Residents roll this wheel with a fingertip to set an intercom's volume, brightness or contrast; each unit has three, so 150,000 a year. It sits on a potentiometer's 6 mm shaft, flattened to 4.5 mm over its last 6 mm, and the datum is the shaft's axis at the start of that flat. The case's outer wall is 11.5 mm from the axis and has an opening 22 mm long, reaching from about 1 mm below the datum to 4 mm above it, while the next wheel's axis is 29 mm away. It turns 280 degrees, and must neither slip nor work loose indoors over years.

A finger needs some rim to roll, so the wheel is 26 mm across and stands 1.5 mm out of the wall. That still leaves 3 mm to the next wheel. The rim is 3 mm thick, inside the opening, with 32 small notches for grip.

ABS moulds cheaply and is stiff enough for a fingertip. The middle is dished to a 1.8 mm web, and a 9.4 mm hub rises the full 6 mm of the flat, so the drive is spread along the shaft.

A plain D bore would be either loose or too tight, as moulding and shaft both vary. I make it 0.1 mm over size and add small ribs, three round the bore and one on the flat, each standing 0.1 mm into the shaft. They crush as the wheel is pressed on and take up the play. They run only half the hub's length, which limits the force needed to press the wheel on.

The part in FreeCAD (millimetres):

```python
"""Thumbwheel."""

from math import radians, tan

import FreeCAD as App
import Part
from FreeCAD import Vector

RIB_DRAFT = 0.6
PLAY = 0.2
WHEEL_D = 26
WHEEL_T = 3
WHEEL_NOTCHES = 32
SHAFT_D = 6
SHAFT_FLAT = 4.5
FLAT_L = 6
CRUSH_R, CRUSH = 0.3, 0.1  # each rib in a wheel's bore stands so far into the shaft


def post(d, z0, z1, angle=RIB_DRAFT):
    """A circle at z0 that narrows by its draft toward z1."""
    h = abs(z1 - z0)
    direction = Vector(0, 0, 1 if z1 > z0 else -1)
    return Part.makeCone(d / 2, d / 2 - h * tan(radians(angle)), h, Vector(0, 0, z0), direction)


def flatted_shaft(play=0):
    """A potentiometer's 6 mm D shaft."""
    flat_x = SHAFT_FLAT - (SHAFT_D - play) / 2
    beyond_flat = Part.makeBox(SHAFT_D, 4 * SHAFT_D, 4 * SHAFT_D, Vector(flat_x, -2 * SHAFT_D, -2 * SHAFT_D))
    return Part.makeCylinder((SHAFT_D + play) / 2, FLAT_L).cut(beyond_flat)


def polar_array(shape, start, count):
    """Copies of a shape, evenly spaced round the Z axis."""
    return [shape.rotated(Vector(0, 0, 0), Vector(0, 0, 1), start + i * 360 / count) for i in range(count)]


notch = Part.makeCylinder(0.75, WHEEL_T, Vector(WHEEL_D / 2 + 0.3, 0, 0))
notches = polar_array(notch, 180 / WHEEL_NOTCHES, WHEEL_NOTCHES)

# Crush ribs round the bore and on its flat
bore_rib = Part.makeCylinder(CRUSH_R, FLAT_L / 2, Vector(SHAFT_D / 2 + CRUSH_R - CRUSH, 0, 0))
flat_rib = Part.makeCylinder(CRUSH_R, FLAT_L / 2, Vector(SHAFT_FLAT - SHAFT_D / 2 + CRUSH_R - CRUSH, 0, 0))
crush_ribs = polar_array(bore_rib, 0, 4) + [flat_rib]

result = Part.makeCylinder(WHEEL_D / 2, WHEEL_T)
result = result.cut(notches)
result = result.cut(post(WHEEL_D - 5, WHEEL_T, 1.8, 10))
result = result.fuse(post(SHAFT_D + 3.4, 0, FLAT_L))
result = result.cut(flatted_shaft(PLAY / 2))
result = result.fuse(crush_ribs).removeSplitter()

Part.show(result)
```
